This wall shuts the left rear electronics bay of a 3D printer off from the warm print chamber. Sizes are from the printer's middle (left is minus), up from the table, and forward of the rear posts' inner face. It stands on the floor at 26 mm; post holes are at -176, 45 and 290 high, and a hole at -60, 321 high, is in a plate whose face is 1 forward. The bed sweeps past 88 forward, and the nozzle passes 315 high. The bed's support passes the wall's inner side at -14, and just ahead of the wall's front a rib of it ends at -19.4, 77.7 forward. The wall carries a 124 x 84 mm board, centred at -100, 104 high, on four screws 115 x 75 apart, and a 9 mm long silicone wiper at -48, 312.4 high, whose tip is 85 forward. A waste chute passes through its front. The chute's mouth, 87 forward, is from -92 to -40 and 188 to 307.5 high; its floor falls 56 in 97 toward the rear, and so lies 7.5 lower at the wall's inner face. Each of its sides spreads 1.7 in the same 97. A blower's lead, 2 mm thick, leaves the bay to the left at 80 high. Flame rating V-0; 300,000 a year.

Sheet steel could make the box and its ears, but board posts and wiper arm would be added pieces. As one moulding in PC-ABS V0 they come with the wall.

It is a tray with 2 mm walls, open below and to the rear, where the board goes in; cables go up through a gap in its top. The front stands 76 mm forward, 12 mm clear of the bed. The inner side starts at -18.7 mm, which leaves 4.7 mm beside the bed's support, and 1 degree of draft narrows the tray toward the front. The tightest gap is at the rounded front edge, which the end of the support's rib passes at 2.7 mm.

Two ears at the side and one on top take tapping screws from behind. Four 6.5 mm posts hold the board 7 mm off the wall, so that its solder side stays clear. The front has a stepped opening that follows the chute with at least 1.2 mm at each side and 1.5 mm below. Above it, a hollow arm reaches over the chute and holds the wiper's screw, since no wall is left there to carry it.

CAD program (build123d, mm):

```python
"""Left inner wall. y runs to the rear from the printer's middle: the rear posts' inner face is at y = 184, and what the brief gives as forward is 184 - y."""

import math
from build123d import *

DRAFT = 1
FINE = 0.6
PILOT = 2.3
BOSS = 6.5
SMALL_PILOT = 1.8
CAGE, STEEL = 185, 1
INSIDE = CAGE - STEEL
FLOOR_Z = 26
EAR_ROW = 176
EAR_ZS = (45, 290)
BAY_Y, BAY_TOP, BAY_IN, BAY_OUT, BAY_WALL = 108, 310, 20, 172, 2
BAY_BACK, BAY_EAR, BAY_BLEND, BLOWER_WAY = INSIDE - STEEL, (60, 321), 4, 80
BOARD_Y = 117
MAIN_AT = (-100, 104)
MAIN_SIZE = (124, 84)
CHUTE = [(-92, 307.5), (-40, 307.5), (-40, 188), (-61, 188), (-61, 205), (-92, 236)]
WIPER = (-48, 312.4)


def rect(u0, u1, v0, v1):
    return [(u0, v0), (u1, v0), (u1, v1), (u0, v1)]


def around(spot, length, width):
    return rect(spot[0] - length / 2, spot[0] + length / 2, spot[1] - width / 2, spot[1] + width / 2)


def moved(spots, by, turn=0):
    c, s = math.cos(math.radians(turn)), math.sin(math.radians(turn))
    return [(by[0] + c * u - s * v, by[1] + s * u + c * v) for u, v in spots]


def across(axis, at):
    return {"x": Plane.YZ.offset(at), "y": Plane.XZ.offset(-at), "z": Plane.XY.offset(at)}[axis]


def outline(axis, at, corners, r=0):
    """A polygon with round corners (a corner's third number is its own radius), or a pill if r is half its width."""
    us, vs = [c[0] for c in corners], [c[1] for c in corners]
    length, width = max(us) - min(us), max(vs) - min(vs)
    with BuildSketch(across(axis, at)) as sketch:
        if 2 * r > min(length, width) - 1e-6:
            with Locations(((max(us) + min(us)) / 2, (max(vs) + min(vs)) / 2)):
                SlotOverall(max(length, width), min(length, width), rotation=90 * (width > length))
        else:
            Polygon(*zip(us, vs), align=None)
            radii = [c[2] if len(c) > 2 else r for c in corners]
            for radius in sorted(set(radii) - {0}):
                spots = [Vector(u, v) for u, v, each in zip(us, vs, radii) if each == radius]
                fillet([v for v in sketch.vertices() if any((Vector(v) - s).length < 1e-6 for s in spots)], radius)
    return sketch.sketch.faces()


def grow(faces, axis, length, draft=0, mode=Mode.ADD):
    way = Vector(*(math.copysign(a == axis, length) for a in "xyz"))
    extrude([f if f.normal_at().dot(way) > 0 else -f for f in faces], amount=abs(length), dir=way, taper=draft, mode=mode)


def pad(axis, at, to, corners, r=0, draft=0, mode=Mode.ADD):
    grow(outline(axis, at, corners, r), axis, to - at, draft, mode)


def pocket(axis, at, to, corners, r=0, draft=0):
    pad(axis, at, to, corners, r, draft, Mode.SUBTRACT)


def boss(axis, at, to, spots, d, draft=0, mode=Mode.ADD):
    with BuildSketch(across(axis, at)) as sketch:
        with Locations(*spots):
            Circle(d / 2)
    grow(sketch.sketch.faces(), axis, to - at, draft, mode)


def holes(axis, at, to, spots, d, draft=0):
    boss(axis, at, to, spots, d, draft, Mode.SUBTRACT)


MAIN_HOLES = around((0, 0), MAIN_SIZE[0] - 9, MAIN_SIZE[1] - 9)


def bay_form(side, inset, low):
    """A box with draft, from the rear forward; its top front edge and its sides are blended."""
    with BuildPart() as form:
        pad("y", BAY_BACK, BAY_Y + inset, rect(*sorted((side * (BAY_IN - 1.3 + inset), side * (BAY_OUT - inset))), low, BAY_TOP + 1.3 - inset), draft=DRAFT)
        fillet(form.edges().group_by(Axis.Y)[0].sort_by(Axis.Z)[-1], BAY_BLEND - inset)
        fillet([e for e in form.edges() if e.center().Z > low + 5 and e.center().Y < BAY_BACK - 1 and abs(e.tangent_at().X) < 0.5], 2.5 - inset)
    return form.part


def bay_room(side):
    x = lambda *us: sorted(side * u for u in us)
    with BuildPart() as room:
        add(bay_form(side, BAY_WALL, 0))
        pad("y", BAY_BACK, 152, rect(*x(94, 134), BAY_TOP - 5, BAY_TOP + 5), draft=3)  # cables go up through this gap
        if side < 0:
            pad("y", BAY_BACK, BAY_BACK - 7, around((-BAY_OUT, BLOWER_WAY), 7, 5), draft=3)  # and the side blower's lead lies in this one
            pad("y", BAY_BACK, BAY_Y + 12, rect(WIPER[0] - 1.5, WIPER[0] + 1.5, BAY_TOP - 5, WIPER[1] + 1.2), draft=FINE)  # cores the wiper's arm
    return room.part


def inner_wall(side):
    """A tray that stands on the floor, open to the rear, with ears for the post and for the plate above."""
    x = lambda *us: sorted(side * u for u in us)
    with BuildPart() as wall:
        add(bay_form(side, 0, FLOOR_Z))
        add(bay_room(side), mode=Mode.SUBTRACT)
        for z in EAR_ZS:
            pad("y", BAY_BACK, BAY_BACK - 3, rect(*x(BAY_OUT - 1, EAR_ROW), z - 3, z + 3))
        pad("y", BAY_BACK, BAY_BACK - 3, rect(*x(BAY_EAR[0] - 3, BAY_EAR[0] + 3), BAY_TOP, BAY_EAR[1]))
        ears, top = [(side * EAR_ROW, z) for z in EAR_ZS], [(side * BAY_EAR[0], BAY_EAR[1])]
        boss("y", BAY_BACK, BAY_BACK - 8, ears + top, BOSS, DRAFT)
        boss("y", BAY_BACK, INSIDE, ears, BOSS)
        holes("y", INSIDE, BAY_BACK - 8, ears + top, PILOT)
    return wall.part


def board_posts(spots):
    boss("y", BAY_Y + BAY_WALL, BOARD_Y, spots, BOSS, DRAFT)
    holes("y", BOARD_Y, BAY_Y + 1.4, spots, PILOT)


(x0, _), (x1, _), (_, low), (x2, _), (_, knee), (_, elbow) = CHUTE
with BuildPart() as wall:
    add(inner_wall(-1))
    pocket("y", BAY_Y, BAY_Y + 20, [(x0 - 1.5, BAY_TOP + 5), (x1 + 1.5, BAY_TOP + 5), (x1 + 1.5, low - 9), (x2 - 1.5, low - 9), (x2 - 1.5, knee - 9), (x0 - 1.5, elbow - 9)], 1, DRAFT)
    loft([outline("y", y, rect(WIPER[0] - w, WIPER[0] + w, low_z, top))[0] for y, w, low_z, top in
          ((BAY_Y, 2.2, WIPER[1] - 2.2, WIPER[1] + 2), (BAY_BACK - 1, 2.9, BAY_TOP - 0.6, WIPER[1] + 2.7))], ruled=True)  # reaches over the chute, and carries the wiper
    add(bay_room(-1), mode=Mode.SUBTRACT)
    board_posts(moved(MAIN_HOLES, MAIN_AT))
    holes("y", BAY_Y, BAY_Y + 8, [WIPER], SMALL_PILOT)

result = wall.part
```
